This axle takes drive from a toy tank's gearbox out through a hollow arm pivot to a gear inside the arm and to the middle wheel, with up to 0.085 N m of torque and 13 N on the wheel, at worst 60.2 mm from the gearbox plate's inner face, which is the datum. It runs in greased 3.15 mm plastic bores at 0 to 2.8, 6.4 to 12.9 and up to 44.9 mm; two acetal gears with 2.97 mm bores must be fixed on it at 3.0 to 6.2 and 32.6 to 35.8, the second slid on from the wheel's end. The wheel's hub has a 3.02 mm bore from 45.4 to 49.4 and a blind 2.57 mm bore from there to 56.9, and is pressed on last; 200,000 axles are needed a year, for dry indoor use.

The shaft bends most where the last bearing ends: 13 x (60.2 - 44.9) = 199 N mm, or 75 MPa in a 3 mm section. The thinner end sees at most 13 x 10.9 = 142 N mm, or 82 MPa. Low-carbon steel bears both easily, so I use C10C wire, cut, headed to 56.7 mm overall, pointed, knurled and plated. 

Three knurls grip the two gears and the hub. They stand only about 0.06 mm proud, enough to bite into plastic bores that are slightly small.

The last 7.6 mm is reduced to 2.6 mm. The arm's gear can then pass over the hub's knurl without being scraped before it reaches its own. A short cone leads from one diameter to the other, and the full 3 mm still enters the hub's wider bore and helps to carry the bending.

Both ends are bevelled by 0.3 mm to start the presses. The outer end bottoms in the blind hub, which sets the wheel's place without a gauge.

The model, in CadQuery:

```python
"""Middle shaft. z runs outward along its axis from the tank's middle plane; the datum, the gearbox plate's inner face, is at z = 13.6.

The knurls stand about 0.06 proud and are drawn plain.
"""

import cadquery as cq

WHEEL_Y = 66.5
SHAFT = 3
SHAFT_POINT = 0.3
TIP = 2.6
TIP_CONE = 0.6
HUB_GRIP = (-3.5, 4)
SHAFT_Y = 13.8
TIP_Y = (WHEEL_Y + HUB_GRIP[0] - 0.1, WHEEL_Y + HUB_GRIP[1])

# The corners (r, z) of a shaft with pointed ends.
shaft_profile = [
    (0, SHAFT_Y),
    (SHAFT / 2 - SHAFT_POINT, SHAFT_Y),
    (SHAFT / 2, SHAFT_Y + SHAFT_POINT),
    (SHAFT / 2, TIP_Y[0] - TIP_CONE),
    (TIP / 2, TIP_Y[0]),
    (TIP / 2, TIP_Y[1] - SHAFT_POINT),
    (TIP / 2 - SHAFT_POINT, TIP_Y[1]),
    (0, TIP_Y[1]),
]

shaft = cq.Workplane("XZ").polyline(shaft_profile).close().revolve(360, (0, 0), (0, 1))

result = shaft
```
